At the left end of an indoor switchgear lineup, 940 mm deep and 1,600 mm high, the last cubicle has an open busbar window from Y70 to Y866 and Z1262 to Z1568 (mm, Y back from the door's face, Z up), and a wall must close it; 600 are needed a year. Should an arc burn inside, gas pushes through this window with up to 100 mbar, an estimate still to be tested, before flaps at the rear let it out. The cubicle's side starts at Y20, behind the door, and offers M6 threads at Y80 Z130/620/1120, Y853 Z30/196/361/649/858, Y314/602/833 Z1583, Y880 Z1412 and Y821 Z1205; an angle post from Z13 to Z1413 is riveted inside the wall's front edge at Y37 Z233/553/873/1193, 30 mm out from the cubicle. One M8 floor anchor at Y471.5, 20 mm out, holds the wall's foot, and the wall may stand out by 150 mm at most.

Through the window the gas can push with 0.01 MPa × 796 × 306 mm = 2.4 kN, so this wall is a pressure panel as well as a cover. It is 1.9 mm galvanised DX51D, laser cut and folded. All flanges point outward, which leaves the inner face flat against the cubicle; 13 clearance holes of 6.6 mm match the threads there.

The front edge is the weak one, because it has no screw above Z1120 and the window begins at Z1262. It therefore has a 32 mm flange with a 28 mm return lip, and the angle post riveted to that lip closes it to a box up to Z1413. The rear edge has screws over most of its height; its flange is 27 mm, also with a 28 mm lip. Top and foot are plain 32 mm flanges, the foot with one 9 mm hole for the floor anchor. The wall uses 32 mm of the 150 mm allowed.

CAD program (CadQuery, mm):

```python
"""Left end wall."""

import cadquery as cq

WALL = 1.9
CLEAR = {3: 3.4, 4: 4.5, 5: 5.5, 6: 6.6, 8: 9, 10: 11, 12: 13.5}
RIVET_HOLE = 5
DEPTH = 940
HEIGHT = 1600
FRAME_Y = 20
ANCHOR_X = 20
ANCHOR_Y = 87
ANCHOR_ROWS = 769
ANCHOR_YS = (ANCHOR_Y, ANCHOR_Y + ANCHOR_ROWS)
END_SCREWS = [(80, z) for z in (130, 620, 1120)] + [(y, 1583) for y in (314, 602, 833)] + [(880, 1412), (821, 1205)] + [(853, z) for z in (858, 649, 361, 196, 30)]
END_FLANGE, END_REAR_FLANGE, END_LIP = 32, 27, 28
POST_RIVET_Y, POST_RIVET_ZS = 37, [233 + 320 * k for k in range(4)]


def middle(span):
    return (span[0] + span[1]) / 2


def block(xs, ys, zs):
    return (
        cq.Workplane("XY")
        .box(xs[1] - xs[0], ys[1] - ys[0], zs[1] - zs[0])
        .translate((middle(xs), middle(ys), middle(zs)))
    )


def holes(plane, level, points, d, reach=4):
    """Holes through the sheet, to both sides of the plane at level."""
    return cq.Workplane(plane).workplane(offset=level).pushPoints(points).circle(d / 2).extrude(reach, both=True)


# Sheet with the front and rear flanges and their return lips
outer = [(-END_FLANGE, FRAME_Y), (0, FRAME_Y), (0, DEPTH), (-END_REAR_FLANGE, DEPTH)]
inner = [
    (-END_REAR_FLANGE + WALL, DEPTH - WALL),
    (-WALL, DEPTH - WALL),
    (-WALL, FRAME_Y + WALL),
    (-END_FLANGE + WALL, FRAME_Y + WALL),
]
rear_lip = [(-END_REAR_FLANGE, DEPTH - END_LIP), (-END_REAR_FLANGE + WALL, DEPTH - END_LIP)]
front_lip = [(-END_FLANGE + WALL, FRAME_Y + END_LIP), (-END_FLANGE, FRAME_Y + END_LIP)]
wall = (
    cq.Workplane("XY")
    .workplane(offset=2 * WALL)
    .polyline(outer + rear_lip + inner + front_lip)
    .close()
    .extrude(HEIGHT - 4 * WALL)
)
for corners, radius in ((inner, WALL), (outer, 2 * WALL)):
    for x, y in corners:
        corner = cq.selectors.NearestToPointSelector((x, y, HEIGHT / 2))
        wall = wall.edges("|Z").edges(corner).fillet(radius)

# Bottom and top flanges
flange_ys = (FRAME_Y + 2 * WALL, DEPTH - 2 * WALL)
flanges = block((-END_FLANGE, 0), flange_ys, (0, HEIGHT)).edges("|Y and >X").fillet(2 * WALL)
inside = (
    block((-END_FLANGE - WALL, -WALL), (FRAME_Y, DEPTH), (WALL, HEIGHT - WALL))
    .edges("|Y and >X")
    .fillet(WALL)
)
wall = wall.union(flanges.cut(inside))

wall = (
    wall.cut(holes("YZ", 0, END_SCREWS, CLEAR[6]))
    .cut(holes("YZ", -END_FLANGE, [(POST_RIVET_Y, z) for z in POST_RIVET_ZS], RIVET_HOLE))
    .cut(holes("XY", 0, [(-ANCHOR_X, middle(ANCHOR_YS))], CLEAR[8]))
)

result = wall
```
